A microscope's two fine-focus knobs, one on each side, share a shaft that runs through the middle of the whole focus drive. It drives a small pinion near one end.

All lengths are from the shaft's middle:
- Bearings 3.03 mm in bore, at 72 to 74 mm on both sides.
- Between them it passes a tube of 3.2 mm bore, from -66 to +60.4, and must not rub in it. A gear of 3.03 mm bore runs free on it from 60.5 to 68.2.
- The pinion, 3.03 mm in bore, is soldered to the shaft at 68.3 to 71.9 and turns with it.
- Each knob is of ABS and has a 3.1 mm bore with a flat 1.03 mm from the axis, from 84 to 89.7. A 4 mm high M3 lock nut follows.
- Turning torque about 5 N mm. One scale division is 3.6 degrees, and both knobs must feel alike.
- Dry indoor use, no access for cleaning. 2,000 a year.

Bores of 3.03 mm call for a straight 3 mm shaft, so I start from rod and grind it between the ends. Stainless 303 doesn't rust in a place that no one can reach, and it threads cleanly.

The shaft is 188 mm long, so each end stands 0.3 mm beyond its nut. From 84 mm outward a flat 0.5 mm deep leaves 1 mm from the axis to match the knobs. The step where the flat begins gives each knob something to be tightened against, but only lightly: it meets 0.7 mm² of ABS, which yields at about 40 MPa, so at 28 N. A loose knob also shifts by the 0.05 mm of room around the shaft, and so rocks about 4 degrees each way on its flat, more than a scale division. Turn the nut until that play is gone, and no further. At 20 N, friction under the nut, at a mean radius of 2.1 mm, carries about 0.2 x 20 x 2.1 = 8 N mm, more than the turning torque. But 20 N keeps that ABS at about 28 MPa, where it creeps, so the grip fades and the play comes back. Each knob's bore must therefore get a crush rib opposite its flat, 0.15 mm high, to fill the 0.08 mm of room there. The ends are chamfered 0.3 mm and take the M3 thread.

Stiffness is enough. Between bearings 144 mm apart the shaft sags about 0.004 mm under its own weight, against 0.1 mm of room in the tube. From the far knob to the pinion it twists by 5 x 157 / (75,000 x 7.95) = 0.0013 rad, or under 0.1 degree. That is a small part of a division, so with the ribs in their bores the two knobs feel the same.

The model, in CadQuery:

```python
"""Fine shaft."""

import cadquery as cq

FINE_SHAFT_D = 3
FINE_FLAT_AT = 84
FINE_SHAFT_END = 94

FINE_FLAT = 1

# Both ends have a flat for the knob and M3 for its nut
end = FINE_SHAFT_END
flat = (
    cq.Workplane("XY", origin=(FINE_FLAT, 0, FINE_FLAT_AT))
    .box(2 - FINE_FLAT, 4, end - FINE_FLAT_AT, centered=(False, True, False))
)
shaft = (
    cq.Workplane("XY")
    .cylinder(2 * end, FINE_SHAFT_D / 2)
    .edges("%CIRCLE")
    .chamfer(0.3)
    .cut(flat)
    .cut(flat.mirror("XY"))
)

result = shaft
```
